Material samples are bonded to the outside of a satellite to see how they age in space. The part holds a row of them clear of the craft's insulation.

Datum: the panel's outer face, midway between two M6 inserts that are 190 mm apart.

- Sample face: flat, at least 280 × 44 mm, 65 mm or more above the panel.
- An insulating blanket 3 mm thick lies on the panel; near the panel's end it slopes, with its top up to 18 mm high beside the part. It is cut open over 262 × 52 mm, centred on the datum; elsewhere the part must stay above it.
- The inserts can be reached only from outside.
- Launch: 5 g along the panel or 1.8 g across it.
- Sun and shadow, vacuum; handled with gloves when samples are bonded.
- Six a year.

The opening is shorter than the sample face needs to be, so the part is a beam on two feet. The beam is 330 long, 50 wide and 42 deep, with its top at 75. The feet span 260 and stand in the opening with 1 to spare at each end. The beam runs 35 past them, 33 above the panel, and so clears the blanket's slope too.

The side view holds the whole shape, so it is milled from aluminium 6061-T6 lying on its side. The inner corners at the feet have a radius of 11 for the cutter. It is then stood up and drilled.

The screws go in from the top. Bores of 11 run 47 deep, so the M6 heads bear 28 above the panel, inside the feet, and a 40 screw has 12 of thread. Samples are laid clear of the two bores.

It is left solid, which keeps milling simple but costs 2.5 kg.

CAD program (CadQuery, mm):

```python
"""Sample rail."""

import cadquery as cq

CLEAR = {3: 3.4, 4: 4.5, 5: 5.5, 6: 6.6, 8: 9, 10: 11}
COUNTERBORE = {4: 8, 5: 10, 6: 11, 8: 15, 10: 18}
RAIL_L, RAIL_W, RAIL_H, RAIL_BEAM, RAIL_FOOT, RAIL_PITCH = 330, 50, 75, 42, 70, 190
RAIL_HOLES = [(-RAIL_PITCH / 2, 0), (RAIL_PITCH / 2, 0)]

feet = (
    cq.Workplane("XY")
    .pushPoints(RAIL_HOLES)
    .rect(RAIL_FOOT, RAIL_W)
    .extrude(RAIL_H - RAIL_BEAM)
)

rail = (
    cq.Workplane("XY", origin=(0, 0, RAIL_H - RAIL_BEAM))
    .box(RAIL_L, RAIL_W, RAIL_BEAM, centered=(True, True, False))
    .edges("|Y")
    .fillet(6)
    .union(feet)
)

rail = (
    rail.edges("|Y")
    .edges(
        cq.selectors.BoxSelector(
            (-RAIL_L / 2 + 10, -RAIL_W, RAIL_H - RAIL_BEAM - 0.1),
            (RAIL_L / 2 - 10, RAIL_W, RAIL_H - RAIL_BEAM + 0.1),
        )
    )
    .fillet(11)
)

rail = (
    rail.faces(">Z")
    .workplane(origin=(0, 0, RAIL_H))
    .pushPoints(RAIL_HOLES)
    .cboreHole(CLEAR[6], COUNTERBORE[6], RAIL_H - 28)
)

result = rail
```
